In a robot's elbow, a reducer turns the forearm about its own length. This part joins the two and runs in a bearing between them. z = 0 is the reducer's output face.

- Reducer: a recess of 60 mm, 4 mm deep, and eight M6 threads on 78 mm.
- Bearing: bore 110 mm, z = 36 to 56, pressed on from the reducer's end.
- Forearm: its face is at z = 76, with a spigot of 92 mm, 5 mm long, and eight M8 screws on 146 mm entering from its side. Its flange is 166 mm across.
- A fixed tube of 32 mm with leads in it reaches to z = 17. A 32 x 45 x 7 seal must run on it, to keep the gears' grease out of the forearm.
- Peak loads: 267 N m of torque, and 1.4 kN m of bending at the bearing.
- 200 a year.

The M6 screws have to be reached from the forearm's end, so the shaft is a cup: a 12 mm web against the reducer and a 92 mm bore above it. The same bore takes the forearm's spigot, so one diameter does two jobs.

That leaves a wall of 8 to 9 mm under the bearing. At 108 mm outside its modulus is 58,500 mm³, so 1.4 kN m gives 24 MPa. C45 steel grows with heat as the bearing's ring does, so the press fit stays; the seat is 0.02 mm over size. A shoulder of 118 mm stops the ring.

The shaft is turned from bar in two chuckings. A 3 mm spigot centres it in the reducer. The web holds the seal in a 45 mm seat, above a 38 mm hole that clears the tube. The end flange is 166 mm across and 18 mm thick, and the M8 threads go right through it.

CAD program (CadQuery, mm):

```python
"""Roll shaft."""

import cadquery as cq

CLEAR = {3: 3.4, 4: 4.5, 5: 5.5, 6: 6.6, 8: 9, 10: 11, 12: 13.5, 16: 17.5, 20: 22}
FIT = 0.04  # play of a pilot in its seat, off the shaft

ROLL_GEAR_LENGTH = 48
ROLL_GEAR_RECESS = 60
ROLL_GEAR_SCREW_CIRCLE = 78
CASING_FRONT = 500
ROOT_X = 660
ROOT_FLANGE = 166
ROOT_PILOT = 92
ROOT_SCREW_CIRCLE = 146
NOSE_LONG = 140
ROLL_SEAT_Z = 36
NOSE_BEARING = (110, 150, 20)  # 6922
ROLL_SEAL = (32, 45, 7)
ROLL_SHAFT_Z = ROLL_SEAT_Z + ROLL_GEAR_LENGTH
ROLL_SHAFT_LONG, ROLL_WEB = ROOT_X - CASING_FRONT - ROLL_SHAFT_Z, 12
r, s, z = NOSE_BEARING[0] / 2, (ROLL_GEAR_RECESS - FIT) / 2, NOSE_LONG - ROLL_SHAFT_Z
ROLL_SHAFT = [(19, -3), (s - 0.5, -3), (s, -2.5), (s, 0), (r - 1, 0), (r - 1, z - 23), (r + 0.01, z - 20), (r + 0.01, z), (r + 4, z), (r + 4, z + 2), (ROOT_FLANGE / 2 - 1, z + 2), (ROOT_FLANGE / 2, z + 3),
              (ROOT_FLANGE / 2, ROLL_SHAFT_LONG - 1), (ROOT_FLANGE / 2 - 1, ROLL_SHAFT_LONG), (ROOT_PILOT / 2 + 1, ROLL_SHAFT_LONG), (ROOT_PILOT / 2, ROLL_SHAFT_LONG - 1),
              (ROOT_PILOT / 2, ROLL_WEB), (ROLL_SEAL[1] / 2 + 0.5, ROLL_WEB), (ROLL_SEAL[1] / 2, ROLL_WEB - 0.5), (ROLL_SEAL[1] / 2, ROLL_WEB - ROLL_SEAL[2]), (19, ROLL_WEB - ROLL_SEAL[2])]

blank = cq.Workplane("XZ").polyline(ROLL_SHAFT).close().revolve(360, (0, 0, 0), (0, 1, 0))

# reducer screws, M6 clearance
reducer_screws = (
    cq.Workplane("XY", origin=(0, 0, ROLL_WEB))
    .polarArray(ROLL_GEAR_SCREW_CIRCLE / 2, 0, 360, 8)
    .circle(CLEAR[6] / 2)
    .extrude(-ROLL_WEB)
)

# forearm screws, M8 threads through the flange
forearm_screws = (
    cq.Workplane("XY", origin=(0, 0, ROLL_SHAFT_LONG))
    .polarArray(ROOT_SCREW_CIRCLE / 2, 22.5, 360, 8)
    .circle(8 / 2)
    .extrude(-(ROLL_SHAFT_LONG - z - 2))
)

result = blank.cut(reducer_screws).cut(forearm_screws)
```
